- Lower half of a slide-in battery for a toy quadcopter. Origin: bay floor at its front wall, centre line; y rearward, z up, mm.
- Bay: 23.5 wide at the deck (z 12.1), 23.1 at the floor. The pack slides back 5 to a stop at y 80.5, then lifts.
- Deck underside z 10.95. Side notches reach x ±13.5, 5 long, centred on y 54.2; from them, channels of the same reach run forward under the deck to y 46.6. Under the front deck: a pocket 10.1 wide, 3 deep.
- Floor catch: 1.2 high, from y 75.3, resists with up to 12 N.
- Two contact blades at x ±3.75, z 5.5, reaching y 4.5.
- Inside: two stacked cells 20×60×4.5, free to swell 0.8; a board 20×11.4×1 with a 10×4×5 socket on top and pins 0.8 below.
- A glued lid starts at z 10.9.
- 36 g pack, falls from 0.75 m; 50,000 a year.

A pouch cell must not be bent or pierced, so the tray is a closed box apart from the window for the blades. ABS, moulded, glues well to a lid; walls are 1.0 mm and the floor 0.9 mm, which with two 4.5 mm cells leaves the 0.8 mm for swelling.

Lugs on both sides reach 13.2 mm from the centre line and are 3.8 mm long. In 5 mm notches that leaves room to raise the pack by its rear edge. They are 1.4 mm thick, chamfered, and lie 0.1 mm under the deck. An 8 mm wide tongue holds the front down.

The socket has to meet the blades, so ribs centre its board with 0.05 mm a side. Ledges carry the board 1 mm off the floor, clear of the 0.8 mm pins, and a fence keeps the cells away from it.

The rim is stepped 0.5 mm deep along the sides and front to locate the lid. The mould parts at the lugs.

CAD program (FreeCAD, mm):

```python
"""Battery tray. The brief's origin, the bay floor at its front wall, lies here at y -40.5, z 7.9."""

import math

import FreeCAD as App
import Part
from FreeCAD import Vector

height = 20
wall, rim_wall, draft, rib_draft = 1.0, 1.2, 1, 0.75
tile_depth = 0.15
deck_wall = wall + tile_depth
deck_under = height - deck_wall
lead_in = 0.3
bay_width = 23.5
bay_front = -40.5
bay_corner = 1.5
bay_floor, pack_play, pack_lift = 7.9, 0.25, 0.1
pack_width, pack_front, pack_rear, pack_slide = bay_width - 2 * pack_play, bay_front + pack_play, 35, 5
pack_length, pack_y = pack_rear - pack_front, (pack_rear + pack_front) / 2
tray_z = bay_floor + pack_lift
notch_y = 13.7
notch_length = 5
tray_top, tray_floor = height - rim_wall, 0.9
lug_x, lug_length, lug_play, lug_top = 13.2, 3.8, 0.3, deck_under - pack_lift
tongue_width, tongue_out = 8, 2.2
spigot_depth = 0.5
spigot_end = pack_rear - 3
floor_z = tray_z + tray_floor
pack_board_size, pack_board_y, pack_board_z = (20, 11.4, 1.0), -33.3, floor_z + 1
pack_board_top = pack_board_z + pack_board_size[2]
pack_board_play = 0.05
pole_pitch = 2.5
socket_size = (10, 4, 5)
pole_x = [(k - 1.5) * pole_pitch for k in range(4)]  # plus, middle tap, thermistor, minus
contact_z = pack_board_top + socket_size[2] / 2


def both_sides(x, *rest):
    return [(x, *rest), (-x, *rest)]


def outline(size, at, z, round_to=0):
    """A rectangle centred on a point, with rounded corners if asked."""
    x, y = at
    dx, dy = size[0] / 2 - round_to, size[1] / 2 - round_to
    corners = [Vector(x + dx, y - dy, z), Vector(x + dx, y + dy, z), Vector(x - dx, y + dy, z), Vector(x - dx, y - dy, z)]
    if not round_to:
        return Part.makePolygon(corners + corners[:1])
    arcs = []
    for corner, start in zip(corners, (270, 0, 90, 180)):
        circle = Part.Circle(corner, Vector(0, 0, 1), round_to)
        arcs.append(Part.ArcOfCircle(circle, math.radians(start), math.radians(start + 90)))
    edges = []
    for k, arc in enumerate(arcs):
        edges.append(Part.LineSegment(arcs[k - 1].EndPoint, arc.StartPoint).toShape())
        edges.append(arc.toShape())
    return Part.Wire(edges)


def block(size, at, z0, z1, taper=rib_draft, round_to=0):
    """A rib or pocket that has its size at z0 and narrows toward z1."""
    inset = abs(z1 - z0) * math.tan(math.radians(taper))
    end_size = (size[0] - 2 * inset, size[1] - 2 * inset)
    end_round = round_to - inset if round_to else 0
    return Part.makeLoft([outline(size, at, z0, round_to), outline(end_size, at, z1, end_round)], True, True)


def tray_block(inset, floor):
    return block((pack_width - 2 * inset, pack_length - 2 * inset), (0, pack_y), tray_top, tray_z + floor, draft, max(bay_corner - pack_play - inset, 0.4))


def step_joint(gap):
    """The inner half of the tray's rim along the sides and the front, less a gap for glue"""
    inset = wall / 2 + gap
    return block((pack_width - 2 * inset, spigot_end - gap - pack_front - inset), (0, (spigot_end - gap + pack_front + inset) / 2), tray_top, tray_top - spigot_depth + gap, draft, 0.5)


def socket_window():
    """The plug's blades enter through a window that is open to the tray's floor."""
    return block((2 * pole_x[-1] + 1.4, 2.8), (0, pack_front + 0.2), tray_z - 1, contact_z + 2)


tray = tray_block(0, 0)

# Side lugs and front tongue, which slide under the deck
lug_thickness = 1.4
for profile in (
    outline((2 * lug_x, lug_length), (0, notch_y + (notch_length - lug_length) / 2 - lug_play - pack_slide), lug_top, 0.5),
    outline((tongue_width, 2 * tongue_out), (0, pack_front), lug_top, 1),
):
    lug = Part.Face(profile).extrude(Vector(0, 0, -lug_thickness))
    middle = lug_top - lug_thickness / 2
    rims = [e for e in lug.Edges if abs(e.CenterOfMass.z - middle) > lug_thickness / 4]
    tray = tray.fuse(lug.makeChamfer(lead_in, rims))

tray = tray.cut(tray_block(wall, tray_floor))
tray = tray.makeFillet(lead_in, [e for e in tray.Edges if abs(e.CenterOfMass.z - floor_z) < 0.01])
tray = tray.cut(step_joint(0))

# Ledges under the protection board, the fence between it and the cells, and four ribs that centre it
for at in both_sides(pack_board_size[0] / 2 - 3.4, pack_board_y):
    tray = tray.fuse(block((0.9, pack_board_size[1] + 1), at, pack_board_z, floor_z - 0.5, -draft))
tray = tray.fuse(block((pack_width - 1.5, 0.9), (0, pack_board_y + pack_board_size[1] / 2 + 0.55), pack_board_top - 0.2, floor_z - 0.5, -draft))
rib = pack_board_size[0] / 2 + pack_board_play
rib_profile = [(rib - 0.02, floor_z - 0.5), (rib + 0.7, floor_z - 0.5), (rib + 0.7, pack_board_top + 2), (rib + 0.02, pack_board_top + 0.3)]
for y in (-3.5, 3.5):
    for side in (1, -1):
        points = [Vector(side * px, pack_board_y + y - wall / 2, pz) for px, pz in rib_profile]
        guide = Part.Face(Part.makePolygon(points + points[:1])).extrude(Vector(0, wall, 0))
        tray = tray.fuse(guide)
tray = tray.cut(socket_window())

result = tray.removeSplitter()
Part.show(result)
```
